The power switch of a sealed battery has to be pressed through its cap without letting water in. On the cell block's flat end, 100 x 60 mm with 8 mm corners, the 14 mm round button stands 4.9 mm high, 18 mm off centre across the short side; the cap's floor lies 1.2 mm above that end, is 2.4 mm thick and has a 17 mm hole over the button. The part must survive hosing, a dip in a paddy and thumbs in gloves; 4,000 are made a year.

The gap between cells and cap can do the clamping, so seal and button cover become one EPDM moulding without screws or glue.

Its sheet covers the whole 100 x 60 mm end, and a bead on it seals the hole. The cap can't squeeze a plain 1.5 mm sheet to 1.2 mm, a fifth of its thickness. With a modulus of about 2.5 MPa, 0.2 x 2.5 MPa x 5,700 mm2 is nearly 3 kN even without friction, and the cap's plastic floor bows up long before that, so the hole may leak under a hose. The sheet is therefore only 0.8 mm thick, and a round-topped bead 1.5 mm wide stands on its upper face, on a 20 mm circle round the dome, its crest 1.5 mm above the cells. The cap squeezes the bead alone, and a fifth takes about 0.2 x 2.5 MPa x 1.5 mm x 63 mm, or 47 N. The floor gives way by some 0.1 mm and leaves the bead squeezed by about 0.2 mm. The cap clears the sheet by 0.4 mm, and still by 0.1 mm if the cells stand 0.3 mm high on the gasket under them. Over the button rises a dome with 1.2 mm walls and roof, thin enough to press through. It is 16.8 mm across at the base, so it passes the 17 mm hole, and its 14.4 mm bore narrows by 2 degrees but stays clear of the button.

The bore is 4.9 mm deep, the button's own height, so there is no lost travel. The dome ends 6.1 mm up, 2.5 mm above the cap's floor, where a gloved thumb finds it.

The model, in FreeCAD:

```python
"""Button boot. Squeezed between cap and cells, it shuts the hole of the power switch"""

import math
import FreeCAD as App
import Part
from FreeCAD import Vector

GASKET_T = 1.5
CELL_END = (100, 60)
BUTTON_D = 14
BUTTON_AT = (0, 18)
BOOT_T, BEAD_D, BEAD_W = 0.8, 20, 1.5  # the cap squeezes the bead alone, not the sheet


def rod(d, z0, z1, taper=0, at=(0, 0)):
    """Round boss of diameter d at z0, narrowing by taper degrees toward z1."""
    high = z1 - z0
    seat = Vector(at[0], at[1], z0)
    if not taper:
        return Part.makeCylinder(d / 2, high, seat)
    tip = d / 2 - high * math.tan(math.radians(taper))
    return Part.makeCone(d / 2, tip, high, seat)


w, h = CELL_END
boot = Part.makeBox(w, h, BOOT_T, Vector(-w / 2, -h / 2, 0))
corners = [e for e in boot.Edges if e.BoundBox.ZLength > BOOT_T / 2]
boot = boot.makeFillet(8, corners)

boot = boot.fuse(rod(BEAD_D + BEAD_W, 0, GASKET_T, at=BUTTON_AT)).removeSplitter()
boot = boot.cut(rod(BEAD_D - BEAD_W, BOOT_T, GASKET_T, at=BUTTON_AT)).removeSplitter()
crest = [e for e in boot.Edges if abs(e.CenterOfMass.z - GASKET_T) < 1e-4]
boot = boot.makeFillet(0.6, crest)  # the bead's crest

boot = boot.fuse(rod(BUTTON_D + 2.8, 0, 6.1, 2, BUTTON_AT)).removeSplitter()
boot = boot.cut(rod(BUTTON_D + 0.4, 0, 4.9, 2, BUTTON_AT)).removeSplitter()

result = boot
Part.show(result)
```
